A robot's shoulder motor has to be mounted over an oil-filled reducer housing, in line with the reducer. Design the piece between them. Heights count outward from the floor of the housing's recess.

- Recess: 364 mm bore, 19 mm deep. Its floor has a 326 mm opening and eight M8 threads on a 346 mm circle.
- Motor: 180 mm spigot, 4 mm long; four M12 screws on a 215 mm circle; flange 190 mm square; shaft reaching 58 mm past the flange.
- The shaft enters a keyed bore that is open at +11 mm and closed at -41 mm. It must not touch bottom.
- Load: 27 kg of motor, and 105 N m of torque at its peak.
- The housing is filled, and most of its oil drained, through this piece, with the motor in place.
- Our lathe swings only 280 mm.
- 150 a year.

The piece has to centre the motor on the reducer, close the housing and take a small torque: 105 N m on four screws at 107.5 mm is 244 N each. A flat disc of S355 does all three.

It is too large for the lathe, so it is cut by laser from 22 mm plate, with stock on rim and bore. Its two faces are milled and ground to 19.05 mm, parallel within 0.03 mm: the motor's spigot is only 4 mm long, so the faces keep the shaft in line. Rim and bore are then milled, and ground in one holding, which keeps them concentric. The rim has 0.03 mm of play in the recess.

A thickness of 19.05 mm puts the shaft's tip at -38.95 mm, 2 mm clear of the bore's end. It also gives the M12 screws 19 mm of thread. The eight M8 heads are sunk 9 mm, below the face.

Two M12 x 1.5 ports lie 128 mm above and below the centre line, outside the motor's flange and inside the 326 mm opening. The upper one fills the housing and the lower one drains most of it.

Disc and motor are each bedded on flange sealant. The four M12 threads run through into the oil, so their screws go in with locking compound, which seals them.

The part in CadQuery (millimetres):

```python
"""Far adapter. Its inner face lies on z = 0, the floor of the recess; z points outward and y down."""

import cadquery as cq

GROUND_SLIP = 0.03  # of the ground rim in its ground recess: H6/h6
HEAVY_PLATE = 19.05
CLEARANCE = {3: 3.4, 4: 4.5, 5: 5.5, 6: 6.6, 8: 9, 10: 11, 12: 13.5, 16: 17.5, 20: 22}
COUNTERBORE = {5: 10, 6: 11, 8: 14.5, 10: 17.5, 12: 20, 16: 25}
PLUG_THREAD = 12

MOTOR_SPIGOT = 180
MOTOR_PCD = 215
MOTOR_SCREW = 12

FAR_ADAPTER = 364
ADAPTER_EDGE = 18
ADAPTER_SCREWS = 8
ADAPTER_PLUGS = [(-30, y) for y in (-128, 128)]  # filling and draining

across = FAR_ADAPTER

# The plate with its bored seat, which has a lead-in chamfer at its mouth
plate = (
    cq.Workplane("XY")
    .circle((across - GROUND_SLIP) / 2)
    .circle(MOTOR_SPIGOT / 2)
    .extrude(HEAVY_PLATE)
    .faces(">Z")
    .edges(cq.selectors.RadiusNthSelector(0))
    .chamfer(1)
)

result = (
    plate
    # Adapter screws
    .faces(">Z")
    .workplane(origin=(0, 0, HEAVY_PLATE))
    .polarArray((across - ADAPTER_EDGE) / 2, 0, 360, ADAPTER_SCREWS)
    .cboreHole(CLEARANCE[8], COUNTERBORE[8], 9)
    # Tapped holes for the motor
    .faces(">Z")
    .workplane(origin=(0, 0, HEAVY_PLATE))
    .polarArray(MOTOR_PCD / 2, 45, 360, 4)
    .hole(MOTOR_SCREW)
    # Ports for oil plugs
    .faces(">Z")
    .workplane(origin=(0, 0, HEAVY_PLATE))
    .pushPoints(ADAPTER_PLUGS)
    .hole(PLUG_THREAD)
)
```
